A rotary axis uses a frameless motor behind a strain wave reducer. This part holds the stator and lines it up with the reducer.

Datum is the flat mounting face. The reducer's round back, 139.94 mm in diameter, stands 16 mm out of it. Six M6 threads lie evenly on a 158 mm circle, the first 15 degrees from a middle line. The stator is 115 mm in diameter and 25 mm long; its iron must lie from 25 to 50 mm from the face. Its windings stick out 6.5 mm at both ends, 109.4 mm across. The rotor runs inside with a gap of only 0.6 mm.

At the far end a cap centres on a 128 mm outside diameter, 3 mm deep, and is held by four M3 screws on a 121.5 mm circle, at 45 degrees to the middle lines. They reach 7 mm in.

Peak motor torque is about 8 N m. The stator's heat must get out through this part. Free diameter around it: 183 mm. We need 80 a year.

With a 0.6 mm air gap, the stator's seat and the reducer's seat must be truly concentric. I turn the part from 6061 hollow bar, which also carries the heat away better than steel, and anodise it.

It centres directly on the reducer: a 140 mm bore, 17 mm deep, slides over the 16 mm that stand out. A flange 175 mm across and 8 thick takes six screws and stays inside the 183 mm limit.

The stator slides in from the far end to a shoulder 25 mm from the mounting face. That shoulder is bored to 111.4 mm, which passes the windings. The seat is 115.05 mm, leaving a thin film for bonding. At 8 N m the bond carries about 140 N over 9000 mm², next to nothing, so no key is needed.

The jacket is 128 mm outside, as the cap asks, so its wall is 6.5 mm, just enough for four M3 threads, 9 mm deep.

CAD program (CadQuery, mm):

```python
"""Motor housing. The mounting face lies at z = -24 and looks up; the part runs down from it to its far end at z = -74."""

import math
import cadquery as cq

BOND_PLAY = 0.05
LEAD_IN = 0.8
PITCH = {3: 0.5, 4: 0.7, 5: 0.8, 6: 1, 8: 1.25, 10: 1.5, 12: 1.75, 20: 2.5}
CORE = {3: 2.5, 4: 3.3, 5: 4.2, 6: 5, 8: 6.8, 10: 8.5, 12: 10.2, 20: 17.5}
FREE = {3: 3.4, 4: 4.5, 5: 5.5, 6: 6.6, 8: 9, 10: 11, 12: 13.5, 16: 17.5, 20: 22}


def polar(radius, angle):
    return radius * math.cos(math.radians(angle)), radius * math.sin(math.radians(angle))


def circle(pcd, count, start=0):
    return [polar(pcd / 2, start + 360 * k / count) for k in range(count)]


REDUCER_FLANGE = 175
REDUCER_D = 140
REDUCER_BACK = 40
SEAT_T = 24
MOTOR_FLANGE = 8
MOTOR_SCREWS = circle(158, 6, 15)
STATOR_D = 115
STATOR_Z = -49
STACK = 25
JACKET_D = STATOR_D + 13
MOTOR_CAP_SCREWS = circle(STATOR_D + 6.5, 4, 45)


def top(z):
    return cq.Workplane("XY", origin=(0, 0, z))


def underside(z):
    """A face that looks down; its x runs the other way."""
    return cq.Workplane(cq.Plane((0, 0, z), (-1, 0, 0), (0, 0, -1)))


def tap(body, face, d, depth, points):
    """Blind threads; the drill goes three pitches deeper."""
    return body.copyWorkplane(face).pushPoints(points).cboreHole(CORE[d], d, depth, depth + 3 * PITCH[d])


flange, floor, end = -SEAT_T - MOTOR_FLANGE, -REDUCER_BACK - 1, STATOR_Z - STACK
collar, jacket, bond, shoulder = REDUCER_D + 6, JACKET_D, STATOR_D + BOND_PLAY, STATOR_D - 3.6
outside = [(REDUCER_FLANGE, -SEAT_T), (REDUCER_FLANGE, flange), (collar, flange), (collar, floor - 5), (jacket, floor - 5), (jacket, end)]
inside = [(bond, end), (bond, STATOR_Z), (shoulder, STATOR_Z), (shoulder, floor), (REDUCER_D, floor), (REDUCER_D, -SEAT_T)]

housing = (
    cq.Workplane("XZ")
    .polyline([(d / 2, z) for d, z in outside + inside])
    .close()
    .revolve(360, (0, 0, 0), (0, 1, 0))
    .faces("<Z or >Z")
    .edges()
    .chamfer(LEAD_IN)
)
housing = housing.copyWorkplane(top(-SEAT_T)).pushPoints(MOTOR_SCREWS).hole(FREE[6], MOTOR_FLANGE)
housing = tap(housing, underside(end), 3, 9, MOTOR_CAP_SCREWS)

result = housing
```
